- A tray under an unmanned aeroplane's belly steadies a slung load with lashings and carries two rod aerials.
- Datum: belly face z = 0, centreline y = 0, rear screw pair x = 0, x forward.
- Fixing: four M4 screws at x = 0 and 221, y = ±62, with 10 mm spacers against the belly.
- Pod: 113 mm half width at z = 84, narrower below.
- Load latch: works through a belly slot 38 x 36, centred at x = 26. The load's bail must reach it.
- Camera lens, 52 across, at x = 182, y = 0. Rangefinder, 16 across, at x = 182, y = 58. Both look straight down.
- Aerials with M6 sockets: one down at x = 218, y = -88; one to the left at x = 135, z = 15.
- Load: 4 kg at 3.8 g, so 150 N, possibly all on one lashing.
- Outdoors; 30 a year.

The tray must wrap a belly, stay light and need no tool, so I cut it from 1.5 mm sheet and bend it. 5052-H32 takes a 2 mm inside radius cold and stands weather under paint.

Two bends of 45 degrees a side, in place of one square corner, follow the belly's rounded edge. The sides stand 116 mm from the centreline inside, clear of the pod's 113, and rise to z = 25. Three lugs a side go on up to z = 43, so a lashing can be passed through from outside.

Each lug has a 9 mm eye with 5.5 mm of metal round it. If one eye takes the whole 150 N, tear-out is 150 / (2 x 5.5 x 1.5) = 9 MPa.

A plain floor would be too weak for that pull. A front lug hangs 55 mm outboard of the screws, and the front pair takes 150 x 190 / 221 = 129 N through the strip ahead of the window, 17.5 mm wide at the screw hole. If that strip alone took the bending, it would see 129 x 55 / (17.5 x 1.5^2 / 6) = 1080 MPa, and 5052-H32 yields at about 190. So the floor's front and rear edges each have a flange turned down between the side bends, 15 mm high over all. That raises the strip's section modulus from 6.6 to about 88 mm3, and the stress falls to 129 x 55 / 88 = 81 MPa. A rear lug is level with its screws and gives them the whole 150 N, for which the same section would see 150 x 55 / 88 = 94 MPa.

The flanges turn down because the belly leaves only 10 mm over the floor. Their bends start beyond the ends of the side bends, so the corners need no relief. A load that reaches under a flange needs a pad of 13.5 mm against the floor to sit level, and a bail longer by as much.

One window, 56 x 150, serves both lens and rangefinder. The latch's opening is 68 x 50, larger than the belly slot, so that the bail can be guided in by hand. The aerials have plain 6.5 mm holes.

The part in CadQuery (millimetres):

```python
"""Load tray. z = 0 lies 260 mm below the belly face; x and y are as in the brief."""

import cadquery as cq

BELLY_Z = 260
TRAY_FROM, TRAY_TO, TRAY_T, TRAY_R, TRAY_SPACER = -22, 232, 1.5, 2, 10
TRAY_Z = BELLY_Z - TRAY_SPACER - TRAY_T
TRAY_HALF, TRAY_FLARE, TRAY_SIDE, TRAY_LUG_TOP, TRAY_LUG_W = 100, 17, 285, 303, 20
TRAY_LUGS, TRAY_OPENING = (0, 55, 190), (182, 56, 150)
TRAY_FLANGE_H, TRAY_FLANGE_HALF = 15, 96  # the flanges at the floor's front and rear: height over all, and half their width, clear of the side bends
TRAY_BOLTS = [(x, y) for x in (0, 221) for y in (62, -62)]
AERIAL_HOLE = 6.5
DOWN_AERIAL = (218, -88)
SIDE_AERIAL = (135, 275)
LATCH_X = 20
LATCH_SLOT = (6, 38, 36)

SLOT_X, SLOT_L = LATCH_X + LATCH_SLOT[0], LATCH_SLOT[1]
TRAY_TOP = TRAY_LUG_TOP + 10  # above the lugs, which are cut to shape from the side
TRAY_LINE = [(TRAY_HALF + TRAY_FLARE, TRAY_TOP), (TRAY_HALF + TRAY_FLARE, TRAY_Z + TRAY_T / 2 + TRAY_FLARE), (TRAY_HALF, TRAY_Z + TRAY_T / 2)]  # the middle of the sheet
LUG_EYE_Z, LUG_EYE_D = TRAY_LUG_TOP - TRAY_LUG_W / 2, 9
FLANGE_X0, FLANGE_X1, FLANGE_Z = TRAY_FROM - TRAY_R - TRAY_T / 2, TRAY_TO + TRAY_R + TRAY_T / 2, TRAY_Z + TRAY_T - TRAY_FLANGE_H  # their bends start at the floor's edges


def tray_openings():
    windows = (
        cq.Workplane("XY", origin=(TRAY_OPENING[0], 0, TRAY_Z))
        .box(*TRAY_OPENING[1:], TRAY_T, centered=(True, True, False))
        .edges("|Z")
        .fillet(6)
    )
    latch = (
        cq.Workplane("XY", origin=(SLOT_X, 0, TRAY_Z))
        .box(SLOT_L + 30, LATCH_SLOT[2] + 14, TRAY_T, centered=(True, True, False))
        .edges("|Z")
        .fillet(6)
    )
    floor = cq.Workplane("XY", origin=(0, 0, TRAY_Z))
    bolts = floor.pushPoints(TRAY_BOLTS).circle(2.25).extrude(TRAY_T)
    aerial = cq.Workplane("XY", origin=(0, 0, TRAY_Z)).pushPoints([DOWN_AERIAL]).circle(AERIAL_HOLE / 2).extrude(TRAY_T)
    return windows.union(latch).union(bolts).union(aerial)


def tray_side(bottom):
    """The sides of the load tray down to a height, with their lashing eyes."""
    side = (
        cq.Workplane("XZ", origin=(TRAY_FROM, 0, bottom))
        .rect(TRAY_TO - TRAY_FROM, TRAY_SIDE - bottom, centered=False)
        .extrude(150, both=True)
        .edges("|Y and >Z")
        .fillet(5)
    )
    lugs = (
        cq.Workplane("XZ")
        .pushPoints([(x, TRAY_LUG_TOP - TRAY_LUG_W) for x in TRAY_LUGS])
        .slot2D(2 * TRAY_LUG_W, TRAY_LUG_W, 90)
        .extrude(150, both=True)
    )
    eyes = (
        cq.Workplane("XZ")
        .pushPoints([(x, LUG_EYE_Z) for x in TRAY_LUGS])
        .circle(LUG_EYE_D / 2)
        .extrude(150, both=True)
    )
    return side.union(lugs).cut(eyes)


def trough(offset):
    """The tray's section as a full block, its faces offset from the middle of the sheet."""
    return (
        cq.Workplane("YZ", origin=(TRAY_FROM, 0, 0))
        .polyline(TRAY_LINE + [(-y, z) for y, z in TRAY_LINE[::-1]])
        .close()
        .offset2D(offset, "intersection")
        .extrude(TRAY_TO - TRAY_FROM)
        .edges("|X and (not >Z)")
        .fillet(TRAY_R + TRAY_T / 2 + offset)
    )


tray = trough(TRAY_T / 2).cut(trough(-TRAY_T / 2)).intersect(tray_side(TRAY_Z - 1))

# the floor with its flanges, which stiffen it against a pull on one lug
flange_base = cq.Workplane("XY", origin=((FLANGE_X0 + FLANGE_X1) / 2, 0, FLANGE_Z))
flange_inside = (
    flange_base.box(FLANGE_X1 - FLANGE_X0 - TRAY_T, 2 * TRAY_FLANGE_HALF, TRAY_FLANGE_H - TRAY_T, centered=(True, True, False), combine=False)
    .edges("|Y and >Z")
    .fillet(TRAY_R)
)
flanges = (
    flange_base.box(FLANGE_X1 - FLANGE_X0 + TRAY_T, 2 * TRAY_FLANGE_HALF, TRAY_FLANGE_H, centered=(True, True, False), combine=False)
    .edges("|Y and >Z")
    .fillet(TRAY_R + TRAY_T)
    .cut(flange_inside)
    .edges("|X and <Z")
    .fillet(5)
)

side_aerial = (
    cq.Workplane("XZ", origin=(SIDE_AERIAL[0], TRAY_HALF, SIDE_AERIAL[1]))
    .circle(AERIAL_HOLE / 2)
    .extrude(-30)
)

result = tray.union(flanges).cut(side_aerial).cut(tray_openings())
```
